- Hangs a lidded 150 ml cup under the end of a bracket. Datum: the post's axis, x = 0; the bracket's top, z = 0.
- Bracket's arm: 20 mm wide, underside at z = −6, end at x = −108. From x = −81.8 toward the post it is deeper, down to z = −11. M3 threads at x = −103.5, y = ±6.3.
- Two M3 cap heads under the arm at x = −99 and −93 can shift 1.5 mm either way and must stay reachable.
- Lid's neck slides in toward the post as far as x = −108.3. It is 30.9 mm wide above z = −4.5 and 26.5 mm below. The narrow part reaches down to −7.8 in front and −12.8 at the back, where M3 threads sit at x = −121.7 and −111.3, z = −8.5.
- The lid's crown lies at z = −13.5.
- Load: 2 N at x = −130, and 0.5 N m of twist as the cup is screwed on.
- Alcohol wipes. 60 a year.

The cup's weight is small; the twist is what could work the lid loose. So the two prongs differ. The front one is a 3 mm shelf under the neck's shoulder. The back one is a jaw 8 mm deep, through which two M3 screws hold the neck. Set 10.4 mm apart, they take the twist with 500/10.4 = 48 N.

The jaw stops 1 mm above the lid's crown. At its root the cup's weight gives 2 × 22 = 44 N mm, about 0.5 MPa even if the jaw carries it alone. The gap is 26.75 mm for the 26.5 mm neck, so the lid slides in by hand.

A web under the arm takes two M3 screws from below, and a 6.2 mm wide slot leaves the shifting screw heads free. The piece is powder-printed in PA12, lying flat, so that the prongs run along the layers. That needs no mould for 60 a year.

The part in FreeCAD (millimetres):

```python
"""Cup fork."""

import math

import FreeCAD as App
import Part
from FreeCAD import Vector

Y, Z = Vector(0, 1, 0), Vector(0, 0, 1)
SIDES = (-1, 1)
CLEAR = {2: 2.4, 3: 3.4, 4: 4.5, 6: 6.6}  # ISO 273 medium
COUNTERBORE = 6.2  # for an M3 cap head
BRACKET_H = 11
BRACKET_W = 20
STEPS = [(-120, -90, 36, -4.5, 0), (-125, -85, 44, -7.5, -4.5), (-96, -82, 44, -9.5, -7.5)]  # x from, x to, width, bottom, top
STEP_LEAN = 35  # of their ends toward the post
FORK_END, FORK_GAP, RAIL_W, NECK_PLAY = -108, 27, 31.4, 0.25
ARM_UNDER, ARM_PLAY, WEB_W, WEB_SEAT, WEB_SCREWS = -6, 0.2, 24, -8.5, [(-103.5, s * 6.3) for s in SIDES]
NECK_SIDE, JAW_BOTTOM = FORK_GAP / 2 - NECK_PLAY, -12.5  # the back prong is a deep jaw, to which the lid's neck is screwed
PORT_SCREWS, PORT_TRIM = (-99, -93), 1.5  # the cap heads under the arm, and how far they shift either way
TUBE_X = -116.5
LID_SCREWS = [(TUBE_X + s * 5.2, (JAW_BOTTOM + STEPS[1][4]) / 2) for s in SIDES]


def block(x, y, z):
    """A box between limits."""
    return Part.makeBox(x[1] - x[0], y[1] - y[0], z[1] - z[0], Vector(x[0], y[0], z[0]))


def both(width):
    return -width / 2, width / 2


def hole(at, way, d, depth):
    """A hole that starts at at."""
    return Part.makeCylinder(d / 2, depth, at, way)


def outline(points, y):
    """A polygon of (x, z) points, at y."""
    corners = [Vector(px, y, pz) for px, pz in points]
    return Part.Face(Part.makePolygon(corners + corners[:1]))


def plan(x, width, radius, z):
    """A rounded rectangle about the line y = 0, between the heights z."""
    slab = block(x, both(width), z)
    upright = [e for e in slab.Edges if abs(e.Vertexes[0].Z - e.Vertexes[1].Z) > 0.01]
    return slab.makeFillet(radius, upright)


def port_slot(width, z):
    """Round both cap heads under the arm, wherever they are shifted."""
    r = width / 2
    x0, x1 = PORT_SCREWS[0] - PORT_TRIM, PORT_SCREWS[1] + PORT_TRIM
    a, b, c, d = Vector(x0, -r, z), Vector(x1, -r, z), Vector(x1, r, z), Vector(x0, r, z)
    return Part.Face(Part.Wire([
        Part.LineSegment(a, b).toShape(),
        Part.Arc(b, Vector(x1 + r, 0, z), c).toShape(),
        Part.LineSegment(c, d).toShape(),
        Part.Arc(d, Vector(x0 - r, 0, z), a).toShape(),
    ]))


tip, _, prongs, under, shelf = STEPS[1]

steps = []
for x0, x1, width, bottom, top in STEPS:
    lean = (top - bottom - 0.8) * math.tan(math.radians(STEP_LEAN))
    wedge = outline([(x1, bottom + 0.8), (x1, top), (x1 - lean, top)], -width).extrude(Y * (2 * width))
    steps.append(plan((x0, x1), width, 1.5, (bottom, top)).cut(wedge))
fork = steps[0].multiFuse(steps[1:])

fork = fork.fuse(block((FORK_END, STEPS[2][1]), both(WEB_W), (-BRACKET_H, ARM_UNDER))).removeSplitter()
fork = fork.cut(block((FORK_END, 0), both(BRACKET_W + 2 * ARM_PLAY), (ARM_UNDER, 0)))  # the bracket's arm
fork = fork.cut(block((-140, FORK_END), (-FORK_GAP / 2, NECK_SIDE), (-BRACKET_H, shelf)))  # the lid's neck slides in here
fork = fork.cut(block((-140, FORK_END), both(RAIL_W), (shelf, 0)))

jaw = block((tip, STEPS[0][1]), (NECK_SIDE, prongs / 2), (JAW_BOTTOM, under))
corner = [e for e in jaw.Edges if abs(e.CenterOfMass.x - tip) < 0.01 and abs(e.CenterOfMass.y - prongs / 2) < 0.01]
jaw = jaw.makeFillet(1.5, corner)
fork = fork.fuse(jaw).removeSplitter()
slope = outline([(FORK_END, JAW_BOTTOM), (STEPS[0][1], JAW_BOTTOM), (STEPS[0][1], STEPS[2][3])], NECK_SIDE)
fork = fork.cut(slope.extrude(Y * prongs))

for x, z in LID_SCREWS:
    fork = fork.cut(hole(Vector(x, 0, z), Y, CLEAR[3], prongs))
fork = fork.cut(block((FORK_END, WEB_SCREWS[0][0] + 3.5), both(WEB_W), (-BRACKET_H, WEB_SEAT)))
fork = fork.cut(port_slot(COUNTERBORE, 0).extrude(Z * -BRACKET_H))
for x, y in WEB_SCREWS:
    fork = fork.cut(hole(Vector(x, y, 0), -Z, CLEAR[3], BRACKET_H))

result = fork.removeSplitter()
Part.show(result)
```
